People unplug our relay by its cover, with up to 60 N, and it must stay on the base. It keeps out fingers and shows an LED and a flag through its roof.

Heights are from the socket face; x (forward) and y from the base's centre. The base is 26 × 19 mm, its underside 0.9 mm up, with 4 mm long lands at mid-side, 19.14 mm across. The contents need 24.5 × 17.7 mm and 33.4 mm of height. A 4 mm rivet reaches x −12.6, 17.7 mm up. The LED's dome, 1.8 mm wide, reaches 34.8 mm at (−9.2, 5).

A sprung button stands at (11.4, −2.4): stem 2 mm, 2.6 mm above 32.6 mm; head underside 35.4 mm up; side tooth 0.65 mm long, its top 30.6 mm up. It sinks 1.6 mm, then turns 110° and must stay 1 mm down. Its hub is 3.2 mm wide. Its lever, between x 9.9 and 12.3, points toward −y as far as y −8.6 and swings forward, but only after deliberate enabling.

A roof plate's two 1.1 mm pegs, 1.28 mm across their crush ribs, press in at (−1.5, ±7.8). Available space: 35 × 24 × 42 mm. V-0; 1,000,000 a year.

Clear polycarbonate shows LED and flag without openings, and is tough enough for a snap fit. It is injection moulded in a polished tool, with walls of about 1 mm.

Two catches, each 4 mm long, hook under the base's lands by 0.25 mm. Under the pull they bear 60 / (2 × 4 × 0.25) = 30 MPa. At that depth they strip off the mould's core, so the tool needs no slides for them.

A channel up the rear wall lets the rivet pass as the cover slides on. A raised lens with a pocket below makes room for the LED's dome, and two bosses take the plate's pegs.

Under the button the roof is sunk to 33.8 mm, which stops the head after 1.6 mm. A sleeve guides the stem. Its straight keyway keeps the tooth from turning until the button is pushed down. After the turn, the tooth rises into a square notch 0.3 mm deep and stays there.

A tab, 1.6 × 1.05 mm at its root, stands in front of the lever. Breaking it off is the deliberate enabling.

The model, in CadQuery:

```python
"""Cover. z = 0 lies 6 mm below the socket face, so heights here are 6 mm more than the brief's."""

import cadquery as cq

DRAFT = 0.5
PLAY = 0.1
SIDES = (-1, 1)
SEAT_Z = 6
BASE_L, BASE_W, BASE_R, BASE_Z, FLOOR_Z = 26, 19, 0.4, 6.9, 10.9
YOKE_X = -12.2
YOKE_T = 1.5
YOKE_FACE = YOKE_X + YOKE_T
PIVOT_X = 4.7
POLE_T = 0.8
RIVET_D = 4
RESIDUAL = 0.05
HOLDER_T = 0.7
FLANGE_T = 0.8
PAD_T = 0.3
BOBBIN_X = (YOKE_FACE + HOLDER_T, PIVOT_X - RESIDUAL - POLE_T)
WINDING_X = (BOBBIN_X[0] + FLANGE_T, BOBBIN_X[1] - FLANGE_T - PAD_T)
SKIRT_L, SKIRT_W, SKIRT_Z = 28, 21, 11.7
COVER_L, COVER_W, ROOF_Z, CORNER_R = 26.9, 19.9, 40.7, 1.2  # at the roof
WALL = 1  # the thinnest that polycarbonate fills
CHANNEL_X, CHANNEL_W, CHANNEL_Z = -14.1, 5.8, 27
RIM, PLATE_T = 0.45, 0.8
CATCH, CATCH_L = 0.25, 4  # inside the mouth, hooked under the base; as shallow as strips off the core
PEG_D = 1.2
PEG_X = -1.5
PEG_Y = 7.8
BOSS_D = 3.2
BOSS_Z = 38.3
LAMP, LENS, LENS_Z, LENS_DISH = (-9.2, 5), 3.2, 42.3, 0.2
BUTTON, BUTTON_Z, LEVER_Z, HEAD_Z = (11.4, -2.4), 43.4, 42.9, 41.4  # its axis; the tops of hub and lever, and their underside
HUB_D = 3.2
GUARD_T, TAB_T = WALL, 1.05
TAB_X, TAB_Y = (COVER_L / 2 - TAB_T, COVER_L / 2), (-8.75, -7.15)  # bars the lever until it is broken off
STEM_D, SLEEVE_D, SLEEVE_W, SLEEVE_Z = 2, 2.15, 4.4, 35.3
JOURNAL_D, JOURNAL_Z, JOURNAL_TAPER = 2.6, 38.6, 0.6  # the stem's thick upper part bears a push on the lever
TOOTH, TOOTH_W, NOTCH, LOCK = 0.65, 0.9, 0.3, 110
PUSH, LOCKED = 1.6, 1  # the whole stroke, and what the notch holds of it
FLOAT = 0.25  # the button stands on its spring and can rise this much, so that it takes no force off the NC contacts
BAY_Z, TOOTH_Z = HEAD_Z - PUSH, SLEEVE_Z + NOTCH + LOCKED
COUNTERBORE_D, COUNTERBORE_Z = JOURNAL_D + SLEEVE_D - STEM_D, JOURNAL_Z - JOURNAL_TAPER - PUSH - PLAY
LED_D = 1.8


def patch(u, v, radius=0):
    """A rectangle between two limits each way."""
    (u0, u1), (v0, v1) = sorted(u), sorted(v)
    sketch = cq.Sketch().polygon([(u0, v0), (u1, v0), (u1, v1), (u0, v1), (u0, v0)])
    return sketch.vertices().fillet(radius) if radius else sketch


def span(width, middle=0):
    return middle - width / 2, middle + width / 2


def prism(plan, start, end, draft=0):
    """Extrudes a plan from one height to another; with draft it narrows away from its plane."""
    return cq.Workplane("XY", origin=(0, 0, start)).placeSketch(plan).extrude(end - start, taper=draft)


def rod(points, diameter, start, end):
    """Upright cylinders between two heights."""
    return cq.Workplane("XY", origin=(0, 0, start)).pushPoints(points).circle(diameter / 2).extrude(end - start)


def button_bay(grow):
    """Plan of the corner of the roof that the button lies in."""
    radius = HUB_D / 2 + 0.15 + grow
    rear, far = BUTTON[0] - radius, BUTTON[1] + radius
    corners = [(rear, -SKIRT_W), (SKIRT_L, -SKIRT_W), (SKIRT_L, far), (rear, far), (rear, -SKIRT_W)]
    return cq.Sketch().polygon(corners).vertices("<X and >Y").fillet(radius)


CEILING_Z = ROOF_Z - WALL
outline = patch(span(COVER_L), span(COVER_W), CORNER_R)

cover = prism(outline, ROOF_Z, SKIRT_Z, -DRAFT)
cover = cover.union(prism(patch(span(SKIRT_L), span(SKIRT_W), CORNER_R), SEAT_Z, SKIRT_Z, DRAFT))
# channel that passes the core's rivet
cover = cover.union(prism(patch((CHANNEL_X, YOKE_X), span(CHANNEL_W)), SEAT_Z, CHANNEL_Z, DRAFT))

# the rear is narrower and guides the coil's holder, which is 17.6 mm wide
rear_room = patch(span(COVER_L - 2 * WALL), span(COVER_W - 2 * WALL - 0.2), 0.25)
cover = cover.cut(prism(rear_room, CEILING_Z, SEAT_Z, -DRAFT))
front_room = patch((WINDING_X[0], COVER_L / 2 - WALL), span(COVER_W - 2 * WALL), 0.2)
cover = cover.cut(prism(front_room, CEILING_Z, SEAT_Z, -DRAFT))
cover = cover.cut(prism(patch(span(BASE_L + PLAY), span(BASE_W + PLAY), BASE_R), SEAT_Z, FLOOR_Z, DRAFT))
cover = cover.cut(prism(patch((CHANNEL_X + WALL, 0), span(RIVET_D + 0.6)), SEAT_Z, CHANNEL_Z - WALL, DRAFT))

# catches
mouth, sill = (BASE_W + PLAY) / 2, BASE_Z - PLAY
catch = (
    cq.Workplane("YZ")
    .polyline([(mouth, SEAT_Z), (mouth, sill), (mouth - CATCH, sill), (mouth - CATCH, sill - 0.2)])
    .close()
    .extrude(CATCH_L / 2, both=True)
)
cover = cover.union(catch).union(catch.mirror("XZ"))

# rim round the top plate
rim = (
    prism(outline, ROOF_Z, ROOF_Z + PLATE_T)
    .cut(prism(patch(span(COVER_L - 2 * RIM), span(COVER_W - 2 * RIM), CORNER_R - RIM), ROOF_Z, ROOF_Z + PLATE_T))
    .cut(prism(button_bay(0), ROOF_Z, ROOF_Z + PLATE_T))
)
cover = cover.union(rim)

# the bay's floor is sunk for the button's stroke
bay_floor = prism(button_bay(GUARD_T), CEILING_Z, BAY_Z - WALL).intersect(
    prism(patch(span(COVER_L - WALL), span(COVER_W - WALL)), CEILING_Z, BAY_Z - WALL)
)
bay = prism(button_bay(0), ROOF_Z, BAY_Z).intersect(
    prism(patch(span(2 * SKIRT_L), span(COVER_W - 2 * RIM)), ROOF_Z, BAY_Z)
)
cover = cover.union(bay_floor).cut(bay)

# break-off tab
cover = cover.union(prism(patch(TAB_X, TAB_Y), BAY_Z, LEVER_Z, DRAFT))

# guard wall
guard = (
    prism(button_bay(GUARD_T), ROOF_Z, BUTTON_Z)
    .cut(prism(button_bay(0), ROOF_Z, BUTTON_Z))
    .intersect(prism(outline, ROOF_Z, BUTTON_Z))
)
cover = cover.union(guard.faces(">Z").edges("<Y").fillet(0.7))

# lens over the LED
cover = cover.union(prism(patch(span(LENS, LAMP[0]), span(LENS, LAMP[1]), 0.3), ROOF_Z, LENS_Z))
dish = patch(span(LENS - 2 * RIM, LAMP[0]), span(LENS - 2 * RIM, LAMP[1]))
cover = cover.cut(prism(dish, LENS_Z, LENS_Z - LENS_DISH))
# pocket that takes the LED's dome
cover = cover.cut(rod([LAMP], LED_D + 0.3, CEILING_Z, LENS_Z - LENS_DISH - WALL))

# bosses for the top plate's pegs
pegs = [(PEG_X, side * PEG_Y) for side in SIDES]
cover = cover.union(rod(pegs, BOSS_D, CEILING_Z, BOSS_Z))
cover = cover.cut(rod(pegs, PEG_D, ROOF_Z, BOSS_Z))

# the button's sleeve
sleeve = patch((BUTTON[0] - 1.9, COVER_L / 2 - 0.3), span(SLEEVE_W, BUTTON[1]), 0.6)
cover = cover.union(prism(sleeve, BAY_Z - WALL, SLEEVE_Z, DRAFT))
cover = cover.cut(rod([BUTTON], SLEEVE_D, BAY_Z, SLEEVE_Z))
# counterbore for the journal; the tooth snaps in through it
cover = cover.cut(rod([BUTTON], COUNTERBORE_D, BAY_Z, COUNTERBORE_Z))

# For the tooth: a straight keyway, and a square notch to lock in
tip = STEM_D / 2 + TOOTH
for reach, top, turn in (SLEEVE_W, TOOTH_Z + FLOAT, 0), (tip + 1.5 * PLAY, SLEEVE_Z + NOTCH, LOCK):
    slot = prism(patch((-reach, 0), span(TOOTH_W + PLAY)), SLEEVE_Z, top)
    cover = cover.cut(slot.rotate((0, 0, 0), (0, 0, 1), turn).translate((*BUTTON, 0)))

result = cover
```
